The lifting posts of a small robot slide up and down 40 mm, a few hundred times a day, and each needs a plain guide. The post is anodised aluminium, 32 mm in diameter. The guide sits in a tube bored to 42 mm for 37 mm of height, with a lip of 35 mm bore above it; it goes in from below, and so does the post. A 6 mm screw crosses the tube's wall 28 mm above the guide's lower end, to reach a groove in the post. A side force of up to 110 N acts on the post 140 mm above the guide, while a nut steadies the post's foot 43 mm below the guide's top. If the controls fail, that nut's 42.8 mm flange runs into the guide's lower end with 2.6 kN. Make 300 a year.

Acetal slides on anodised aluminium without regular greasing and turns cleanly from bar, so no mould is needed.

The sleeve is 37 mm long and 42.08 mm outside, a light press fit in the tube. I bore it 32.3 mm. Pressing in takes about 0.1 mm, which leaves 0.2 mm of play for the post.

The side force becomes 110 × 183 / 43 = 470 N near the top. Over the upper half of the bore, about 18 × 32 mm, that is 0.8 MPa, or 1 MPa on the side with the screw's hole. The runaway nut presses on roughly 500 mm² of end face, about 5 MPa, and the tube's lip backs the sleeve.

The side hole is 11 mm for the 6 mm screw, so the sleeve may be pressed in 7° off either way. A chamfer on the upper outside edge starts the press, and one on the lower bore edge lets the post in.

The part in build123d (millimetres):

```python
"""Guide sleeve."""

from build123d import *

POST_D = 32
STROKE, OVERRUN = 40, 2
SLEEVE_D, SLEEVE_L, SLEEVE_PLAY = 42, 37, 0.3  # pressing in takes 0.1 of the play
SCREW_COLLAR_TOP = 17
NUT_Z = SCREW_COLLAR_TOP + OVERRUN
NUT_FLANGE_T = 8
POST_Z = NUT_Z + NUT_FLANGE_T
SLEEVE_Z = POST_Z + STROKE + OVERRUN
GUIDE_KEY_Z = SLEEVE_Z + 28
CENTRE = ((0, 0),)
LOW = (Align.CENTER, Align.CENTER, Align.MIN)


def disc(d, z0, z1, at=CENTRE, mode=Mode.ADD):
    with Locations(*[(x, y, z0) for x, y in at]):
        Cylinder(d / 2, z1 - z0, align=LOW, mode=mode)


def bore(d, z0, z1, at=CENTRE):
    disc(d, z0, z1, at, Mode.SUBTRACT)


def peg(d, start, way, length, mode=Mode.ADD):
    """A cylinder that lies in any direction."""
    with Locations(Plane(start, z_dir=way)):
        Cylinder(d / 2, length, align=LOW, mode=mode)


def lead_in(part, size, *rims):
    """Chamfers the round edges given as (diameter, height)."""
    rounds = part.edges().filter_by(GeomType.CIRCLE)
    chamfer([e for e in rounds for d, z in rims if abs(2 * e.radius - d) < 0.1 and abs(e.arc_center.Z - z) < 0.01], size)


SLEEVE_KEY_HOLE = 11  # the sleeve may be pressed in 7 degrees off either way

with BuildPart() as sleeve:
    disc(SLEEVE_D + 0.08, 0, SLEEVE_L)
    bore(POST_D + SLEEVE_PLAY, 0, SLEEVE_L)
    lead_in(sleeve, 0.6, (SLEEVE_D, SLEEVE_L), (POST_D + SLEEVE_PLAY, 0))
    peg(SLEEVE_KEY_HOLE, (0, 0, GUIDE_KEY_Z - SLEEVE_Z), (1, 0, 0), SLEEVE_D, Mode.SUBTRACT)

result = sleeve.part
```
